Both legs of a walking toy use the same hollow shin, split down its middle. This note covers the left half. Heights are from the floor, y is rearward from the torso's seam, x is sideways from the shin's seam.

- **Thigh:** its end is a block 18.6 along y and 13 wide, with corners chamfered 2.6, reaching down to 44.4. A cross hole of 7.6 goes through it at y -2, height 52. It is cemented in and never moves.
- **Ankle:** a 2 mm pin at y -5, height 15, turns 7.4 degrees each way and ends at x 14.2. The foot's flat is at x 10.6.
- **Link:** keep y 2.5 to 8.5 free up to x 3.5.
- **Knee plate:** two 2 mm pegs on the seam, heights 42 and 54, against a flat at y -12.6.
- **Right half:** its 2.3 x 8 self-tapping screws enter at y -2, height 52, and y -3, height 36.5. Their heads bear 2.5 from the seam.

One leg may carry 112 N, or be pulled with 90 N. The drawings give a flared shin with its top at height 57.6. We use 400,000 a year.

The thigh's block must not rock, so it is held at two levels: in the shin's mouth at the top and in a shelf at 45. Both openings leave 0.03 mm at the sides and about 0.1 at front and back for cement. ABS takes solvent cement well and moulds thin, so it is used here with 1.5 mm walls. Solid behind, the raised shapes would be 2.6 to 3.8 mm thick, and would sink and slow the moulding. So calf, ankle guard, lower ankle dome and heel bump are cored from inside to 1.5 mm, and the ladder to 1.2 between its rungs and 1.9 under them. The calf's core begins at the thigh's shelf, for just below it the steel would be a blade only 0.2 mm thick; the strip of calf there, under 2 mm high, stays solid. So does the cord, about 3.5 mm thick: it is 3.4 wide, and the lower screw boss stands behind its middle third. It cools last, and a slight sink hardly shows on its round back.

Cement alone should not carry a pull. Round the upper screw boss stands a 7.2 mm tube, which passes into the thigh's 7.6 cross hole and locks it by shape.

At the ankle a boss starts at x 10.8, 0.2 from the foot. Its bore is 2.1 and closed outside, so the pin can't wander out. With 112 N on the leg, each side takes 56 N on 2 x 2.8 mm between the chamfers of bore and pin, or 10 MPa.

This half has the threaded bosses with short spigots that centre the right half. The peg holes are split by the seam, so they need no slide. A cord left round all the way would overhang the skin by about 0.25 mm at its front edge and catch in the mould, so from its widest section it runs straight in to the skin, along the pull. The lower edge is cut away in an arch over the foot. Nothing in the shape depends on which leg it serves, so one mould does both.

The model, in CadQuery:

```python
"""Shin left half."""

import math
import cadquery as cq


def both(*half):
    """A symmetric outline from its +u half."""
    return [*half, *[(-p[0], *p[1:]) for p in reversed(half) if p[0]]]


def oblong(u0, u1, v0, v1, *radius):
    return [(u0, v0, *radius), (u1, v0, *radius), (u1, v1, *radius), (u0, v1, *radius)]


FRONTAL = cq.Plane.named("XZ")
LATERAL = cq.Plane.named("YZ")
LEVEL = cq.Plane.named("XY")  # the thigh's seats: outlines in (x, y)
ANKLE_Z = 15
HIP_Y = -5
WALL, RIB, DRAFT, PIN_DRAFT, SKIN_DRAFT = 1.5, 1.2, 1, 0.6, 1.5
FAR = 30  # clear of the crown of any shell
PLAY, GAP = 0.1, 0.2  # a side in a moulded bearing, and between mouldings that pass each other
RUN, LEAD_IN = 0.1, 0.3  # a bore over the steel pin that it runs on; the chamfer at a hole's mouth
PILOT_D, BOSS_D, TUBE_D = 1.8, 4.8, 7.2
SPIGOT_D, SPIGOT_H = 3.8, 1
PEG_D = 2
GROOVE_DEPTH = 0.3
PANEL_BEVEL = 1
STUB_Z, STUB_HALF, STUB_W, STUB_CHAMFER = 44.4, 9.3, 6.5, 2.6  # the thigh's end inside the shin
PIN_D = 2
SHIN_TOP = 57.6
SHIN = [(7, 18, 15.9, 15.9, 3.2, 3.2, 2.5, 2.8), (14, 18.8, 16, 16, 3.2, 3.2, 2, 2.8), (21, 18.6, 15.6, 15.6, 3.1, 3.1, 2, 2.7),
        (28, 17.2, 14.7, 14.7, 3, 3, 2.7, 2.2), (33.5, 15.8, 12.6, 12.6, 3, 3, 2.8, 2), (39, 14.6, 11.2, 11.2, 3, 3, 2.4, 2.1),
        (48, 14.2, 11, 11, 2.8, 2.8, 2.2, 2.5), (54.5, 12.9, 10.7, 10.7, 3, 3, 1.1, 3), (SHIN_TOP, 11.4, 9.4, 9.4, 3.2, 3.2, 0.2, 3.2)]
SKIRT = [(-25, 22.6), (-12.2, 22), (-6.2, 11.6, 3), (4.4, 11.6, 3), (13, 21.8, 4), (25, 22.6), (25, 0), (-25, 0)]  # cut away over the foot
INSTEP_ARCH = both((11.4, 19), (9, 22.4, 9), (0, 26, 14))
SHIN_FRONT = [(-9, 24), (-16.6, 24), (-15.2, 31), (-13.9, 37.4), (-12.6, 37.6), (-12.6, 56.6),
              (-9, 56.8)]  # ladder, and the land under the knee plate
SHIN_FRONT_HALF, RUNG_HALF, RUNG_RISE = 5.2, 4.2, 0.7
RUNG_Y = (-12, -17.6)
RUNG_Z = [(26.6, 29), (30.6, 33), (34.8, 36.4)]
LADDER_CORE = [(-9, 23), (-15.6, 23), (-14, 31), (-12.9, 36.2), (-9, 36.2)]  # leaves 1.2 between the rungs; open at the arch
CALF = both((4.4, 43, 3), (6.6, 51, 8), (5.4, 56, 3))
CALF_RISE = 1.8
ANKLE_DOMES = [((5.5, 29), 6.5, 16.7), ((3.5, 19.4), 8.5, 17.7)]  # place, radius of the sphere, its crown
ANKLE_GUARD = [(-2.6, 22.4, 1.5), (-10.2, 24, 3), (-8, 32.4, 3), (-2.6, 32.8, 1.5)]
GUARD_RISE = 1.1
SHIN_CORD, SHIN_CORD_D = [(-2.6, 42), (-3.6, 31.5)], 2.4
HEEL_BUMP_Z = 33
HEEL_BUMP = [(0, 15), (5, 15), (4, 20.6, 3), (0, 21)]  # (radius, y)
HEEL_CORE = [(0, 15), (3.5, 15), (2.7, 19.2, 1.5), (0, 19.5)]  # WALL inside the bump
SHIN_CREASE = [(-14, 37.2), (-14, 37.9), (-4.4, 45.2), (-4, 44.8)]  # from the knee plate's foot up to the calf
SHIN_SCREWS = [(-2, 52), (-3, 36.5)]  # the lower screw is centred on the cord
STUB_SEAT_Z, CEMENT = 45, 0.03  # the thigh is cemented in the shin's mouth and in a shelf under it
CALF_CORE = both((4.7, STUB_SEAT_Z - 1), *CALF[1:3])  # the core lies WALL inside this, so it begins within the shelf
ANKLE_BOSS, ANKLE_BOSS_D, ANKLE_PIN_HALF = 10.8, 4.6, 14.2
KNEE_Y = -12.6
KNEE_PEG_Z, KNEE_PEG_H = (42, 54), 2


def outline_edges(points, inset=0.0):
    """The lines and arcs through points, moved inward by inset."""
    spots = [cq.Vector(p[0], p[1], 0) for p in points]
    following = spots[1:] + spots[:1]
    hand = math.copysign(1, sum(a.cross(b).z for a, b in zip(spots, following)))
    corners = []
    for k, point in enumerate(points):
        come, go = (spots[k] - spots[k - 1]).normalized(), (following[k] - spots[k]).normalized()
        half = math.atan2(come.cross(go).z, come.dot(go)) / 2
        left = cq.Vector(-come.y - go.y, come.x + go.x, 0).normalized()
        tip = spots[k] + left * (hand * inset / math.cos(half))
        if len(point) < 3:
            corners.append([tip])
            continue
        radius = max(point[2] - inset * hand * math.copysign(1, half), 0.2)
        run, bulge = radius * math.tan(abs(half)), math.copysign(radius / math.cos(half) - radius, half)
        corners.append([tip - come * run, tip + left * bulge, tip + go * run])
    edges = []
    for here, then in zip(corners, corners[1:] + corners[:1]):
        if len(here) > 1:
            edges.append(cq.Edge.makeThreePointArc(*here))
        edges.append(cq.Edge.makeLine(here[-1], then[0]))
    return edges


def outline(points, inset=0.0):
    return cq.Wire.assembleEdges(outline_edges(points, inset))


def stack(plane, levels):
    """A faceted solid through levels of (height, outline, inset)."""
    return cq.Solid.makeLoft([outline(points, inset).moved(cq.Location(plane) * cq.Location((0, 0, h)))
                              for h, points, inset in levels], True)


def prism(plane, points, start, end, draft=DRAFT, inset=0.0):
    """An outline drawn from one height to another; it narrows by draft on the way."""
    return stack(plane, [(start, points, inset), (end, points, inset + abs(end - start) * math.tan(math.radians(draft)))])


def pin(plane, at, d, start, end, draft=PIN_DRAFT):
    """A round post or core pin, d across at start; it narrows by draft on the way."""
    foot = cq.Plane(plane.toWorldCoords((*at, start)), plane.xDir, plane.zDir * math.copysign(1, end - start))
    length = abs(end - start)
    if draft:
        post = cq.Solid.makeCone(d / 2, d / 2 - length * math.tan(math.radians(draft)), length)
    else:
        post = cq.Solid.makeCylinder(d / 2, length)
    return post.moved(cq.Location(foot))


def half_turned(profile):
    """A profile of (radius, y), revolved to the left about the axis of the heel bump."""
    wire = outline([(y, HEEL_BUMP_Z + r, *corner) for r, y, *corner in profile]).moved(cq.Location(LATERAL))
    return cq.Solid.revolve(cq.Face.makeFromWires(wire), 180, cq.Vector(0, 0, HEEL_BUMP_Z), cq.Vector(0, 1, HEEL_BUMP_Z))


def running(steps):
    """The running total of steps, from 0."""
    marks = [0]
    for step in steps:
        marks.append(marks[-1] + step)
    return marks


def interval(marks, along):
    """The index of the interval between marks in which along lies."""
    return min(sum(mark <= along for mark in marks), len(marks) - 1) - 1


def evenly(rows, count):
    """count rows at even steps, on curves that pass through the given ones and never overshoot them."""
    steps = [math.hypot(b[0] - a[0], max(abs(v - u) for u, v in zip(a[1:4], b[1:4]))) for a, b in zip(rows, rows[1:])]
    rates = [[(v - u) / h for u, v in zip(a, b)] for a, b, h in zip(rows, rows[1:], steps)]
    slopes = [rates[0], *([2 * p * q / (p + q) if p * q > 0 else 0 for p, q in zip(a, b)] for a, b in zip(rates, rates[1:])), rates[-1]]
    marks, out = running(steps), []
    for i in range(count):
        along = i * marks[-1] / (count - 1)
        k = interval(marks, along)
        t, h = (along - marks[k]) / steps[k], steps[k]
        weights = ((1 + 2 * t) * (1 - t) ** 2, t * (1 - t) ** 2 * h, t * t * (3 - 2 * t), t * t * (t - 1) * h)
        out.append([sum(w * v for w, v in zip(weights, ends)) for ends in zip(rows[k], slopes[k], rows[k + 1], slopes[k + 1])])
    return out


def walled(rows, wall):
    """The rows of the surface that lies wall inside the given one (outside, if wall is negative)."""
    low, high, out = rows[0][0], rows[-1][0], []
    for row in rows[::8]:
        z = low + wall + (high - low - 2 * wall) * (row[0] - low) / (high - low)
        near = [(r, math.copysign(math.sqrt(max(wall**2 - (r[0] - z) ** 2, 0)), wall)) for r in rows if abs(r[0] - z) <= abs(wall) + 1e-6]
        sizes = [way * (min if wall > 0 else max)(way * r[k] - depth for r, depth in near) for k, way in ((1, -1), (2, 1), (3, 1))]
        out.append([z, *sizes, *min(rows, key=lambda r: abs(r[0] - z))[4:]])
    return out


def arch(row, lean, tilt):
    """Half a superellipse over the seam. It leans in by lean, and tilts along the skin by tilt, for draft."""
    z, u0, u1, crown, full0, full1 = row
    middle, half = (u0 + u1) / 2, (u1 - u0) / 2
    lean = min(lean * crown, 0.6 * half)
    fine = []
    for k in range(201):
        cos, sin = math.cos(k * math.pi / 200), math.sin(k * math.pi / 200) * (0 < k < 200)
        power = 2 / (full1 if cos > 0 else full0)
        rise = sin**power
        fine.append(cq.Vector(middle + (half - lean * rise) * math.copysign(abs(cos) ** power, cos), z + tilt * crown * rise,
                              crown * rise))
    run = running((b - a).Length for a, b in zip(fine, fine[1:]))
    points = [fine[0]]
    for k in range(1, 12):
        s = run[-1] * k / 12
        i = interval(run, s)
        points.append(fine[i] + (fine[i + 1] - fine[i]) * ((s - run[i]) / (run[i + 1] - run[i])))
    points.append(fine[-1])
    ways = [cq.Vector(-lean, way * tilt * crown, way * crown).normalized() * (run[-1] / 12) for way in (1, -1)]
    return cq.Edge.makeSpline(points, tangents=ways, parameters=list(range(13)), scale=False)


def skin(wall=0.0):
    """The smooth body through the rows of SHIN, on the left of the seam; with wall, the room inside it."""
    rows = [(z, shift - half, shift + half, crown, ahead, full) for z, half, crown, _, full, _, shift, ahead in SHIN]
    rows = evenly(walled(evenly(rows, 401), wall) if wall else rows, 22)
    slope, sections = math.tan(math.radians(SKIN_DRAFT)), []
    for k, row in enumerate(rows):
        a, b = rows[max(k - 1, 0)], rows[min(k + 1, len(rows) - 1)]
        steep = min(math.hypot(1, max(abs(b[1] - a[1]), abs(b[2] - a[2])) / (b[0] - a[0])), 4)
        tilt = slope * (rows[0][0] + rows[-1][0] - 2 * row[0]) / (rows[-1][0] - rows[0][0])
        curve = arch(row, slope * steep, tilt)
        sections.append(cq.Wire.assembleEdges([curve, cq.Edge.makeLine(curve.endPoint(), curve.startPoint())]))
    # The arched face is the largest; the seam and the ends are closed with flat faces
    surface = max(cq.Solid.makeLoft(sections).Faces(), key=lambda f: f.Area())
    arches = [e for e in surface.Edges() if abs(e.positionAt(0.5).z) >= 1e-3]
    seams = [e for e in surface.Edges() if abs(e.positionAt(0.5).z) < 1e-3]
    chords = [cq.Edge.makeLine(e.startPoint(), e.endPoint()) for e in arches]
    loops = [*([e, chord] for e, chord in zip(arches, chords)), [*seams, *chords]]
    faces = [surface, *(cq.Face.makeFromWires(cq.Wire.assembleEdges(loop)) for loop in loops)]
    return cq.Solid.makeSolid(cq.Shell.makeShell(faces)).moved(cq.Location(LATERAL))


def on_skin(body, at):
    """The point of a skin over (y, z)."""
    sight = cq.Edge.makeLine(cq.Vector(1, *at), cq.Vector(FAR, *at))
    return max((v.Center() for v in sight.intersect(body).Vertices()), key=lambda p: p.x)


def draped(low, high, points, bevel):
    """An outline's prism whose flanks slope, over the width bevel, between a low skin and a high one."""
    counts = [2 + int(e.Length() / 3) for e in outline_edges(points)]
    rings = []
    for inset, body, lift in ((-bevel / 2, low, -PLAY), (bevel / 2, high, PLAY)):
        runs = []
        for edge, count in zip(outline_edges(points, inset), counts):
            spots = [edge.positionAt(k / count) for k in range(count)]
            runs.append([on_skin(body, (p.x, p.y)) + cq.Vector(lift, 0, 0) for p in spots])
        rings.append([run + [then[0]] for run, then in zip(runs, runs[1:] + runs[:1])])
    base, top = ([[cq.Vector(height, p.y, p.z) for p in run] for run in ring] for ring, height in zip(rings, (0.5, FAR)))
    curves = [[cq.Edge.makeSpline(run, parameters=list(range(len(run)))) for run in ring] for ring in (base, *rings, top)]
    flanks = [cq.Face.makeRuledSurface(a, b) for lower, upper in zip(curves, curves[1:]) for a, b in zip(lower, upper)]
    ends = [cq.Face.makeFromWires(cq.Wire.assembleEdges(ring)) for ring in (curves[0], curves[-1])]
    return cq.Solid.makeSolid(cq.Shell.makeShell([*flanks, *ends]))


def relief(body, points, rise, bevel):
    """A panel that stands rise proud of a skin."""
    raised = skin(-rise)
    return draped(body, raised, points, bevel).intersect(raised)


def dome(at, radius, crown, wall=0.0):
    return cq.Workplane(cq.Plane((crown - radius, *at), (-1, 0, 0), (0, 0, 1))).sphere(radius - wall)


def shin_openings():
    """The two seats for the thigh, the knee plate's peg holes, and the skirt's edge over the foot."""
    w, half, corner = STUB_W + CEMENT, STUB_HALF + CEMENT, STUB_CHAMFER + PLAY
    mouth = both((0, -half - PLAY / 2), (w - corner, -half), (w, corner - half), (w, half - corner), (w - corner, half),
                 (0, half + PLAY / 2))
    return [prism(LEVEL, mouth, SHIN_TOP - WALL - 0.35, SHIN_TOP + 1, 0), prism(LEVEL, mouth, STUB_Z, STUB_SEAT_Z + RIB + 0.6, 0),
            *(pin(FRONTAL, (0, z), PEG_D + PLAY, -KNEE_Y + 1, -KNEE_Y - KNEE_PEG_H - 1.4, 0) for z in KNEE_PEG_Z),
            prism(FRONTAL, INSTEP_ARCH, 8, FAR, 0)]


body = skin()
outer = cq.Workplane(obj=body).cut(prism(LATERAL, SHIN_CREASE, 0.5, FAR, -DRAFT).cut(skin(GROOVE_DEPTH)))

# Ladder up the front, with its rungs
outer = outer.union(stack(LATERAL, [(0, SHIN_FRONT, 0), (SHIN_FRONT_HALF - 0.6, SHIN_FRONT, 0.06), (SHIN_FRONT_HALF, SHIN_FRONT, 0.5)]))
for z0, z1 in RUNG_Z:
    rung = [(RUNG_Y[0], z0 - 1), (RUNG_Y[0], z1 + 1.4), (RUNG_Y[1], z1 - 1), (RUNG_Y[1], z0 + GAP)]
    outer = outer.union(prism(LATERAL, SHIN_FRONT, 0, RUNG_HALF, 2, -RUNG_RISE).intersect(prism(LATERAL, rung, -1, FAR)))

# Calf, cord and guard, the two ankle domes and the bump over the heel
outer = outer.union(relief(body, CALF, CALF_RISE, 1.5 * PANEL_BEVEL))
top, bottom = (on_skin(body, at) - cq.Vector(0.3, 0, 0) for at in SHIN_CORD)
centre, length = (top + bottom) * 0.5, (top - bottom).Length
way = (top - bottom).normalized()
across = way.cross(cq.Vector(0, 1, 0))
cord = (
    cq.Workplane(cq.Plane(centre, way, across))
    .moveTo(length / 2 + 2.5, 0)
    .ellipseArc(length / 2 + 2.5, (SHIN_CORD_D + 1) / 2, 0, 180)
    .close()
    .revolve(360, (0, 0, 0), (1, 0, 0))
)
outer = outer.union(cord)
# From its widest section the cord runs straight in to the skin, along the pull
section = cq.Wire.makeEllipse(length / 2 + 2.5 + PLAY / 2, (SHIN_CORD_D + 1 + PLAY) / 2, centre + cq.Vector(PLAY, 0, 0), across, way)
outer = outer.union(cq.Solid.extrudeLinear(cq.Face.makeFromWires(section), cq.Vector(-SHIN_CORD_D, 0, 0)))
outer = outer.union(relief(body, ANKLE_GUARD, GUARD_RISE, PANEL_BEVEL))
for sizes in ANKLE_DOMES:
    outer = outer.union(dome(*sizes))
outer = outer.union(half_turned(HEEL_BUMP))

room = (
    cq.Workplane(obj=skin(WALL))
    .union(dome(*ANKLE_DOMES[0], WALL + 2 * GAP))
    .union(dome(*ANKLE_DOMES[1], WALL))
)
# Cores behind calf and guard, ladder and heel bump
for points, rise in ((CALF_CORE, CALF_RISE), (ANKLE_GUARD, GUARD_RISE)):
    room = room.union(prism(LATERAL, points, 0.5, FAR, inset=WALL).intersect(skin(WALL - rise)))
room = (
    room.union(prism(LATERAL, LADDER_CORE, 0, SHIN_FRONT_HALF - WALL, PIN_DRAFT))
    .union(half_turned(HEEL_CORE))
    .cut(pin(LATERAL, (HIP_Y, ANKLE_Z), ANKLE_BOSS_D, ANKLE_BOSS, FAR, -DRAFT))
    .cut(prism(LATERAL, oblong(-FAR, FAR, STUB_SEAT_Z, STUB_SEAT_Z + RIB), 0, FAR / 2, -PIN_DRAFT))
    .cut(pin(LATERAL, SHIN_SCREWS[0], TUBE_D, PLAY, FAR, -PIN_DRAFT).cut(pin(LATERAL, SHIN_SCREWS[0], BOSS_D - 1, 0, FAR, 0)))
)

# Bosses with pilot holes, and the spigots on them
for at in SHIN_SCREWS:
    room = room.cut(pin(LATERAL, at, BOSS_D, 0, FAR, -PIN_DRAFT).cut(pin(LATERAL, at, PILOT_D, 0, FAR)))
part = outer.cut(room)
for at in SHIN_SCREWS:
    part = part.union(pin(LATERAL, at, SPIGOT_D, 0, -SPIGOT_H, 0).cut(pin(LATERAL, at, PILOT_D, 1, -FAR, 0)))

part = part.cut(prism(LATERAL, SKIRT, -1, FAR, PIN_DRAFT))
for opening in shin_openings():
    part = part.cut(opening)

# The ankle pin's bore, with a lead-in at its mouth
r, end = (PIN_D + RUN) / 2, ANKLE_PIN_HALF + GAP
ankle_bore = (
    cq.Workplane("XY", origin=(0, HIP_Y, ANKLE_Z))
    .polyline([(ANKLE_BOSS, 0), (ANKLE_BOSS, r + LEAD_IN), (ANKLE_BOSS + LEAD_IN, r), (end, r), (end, 0)])
    .close()
    .revolve(360, (0, 0, 0), (1, 0, 0))
)
result = part.cut(ankle_bore)
```
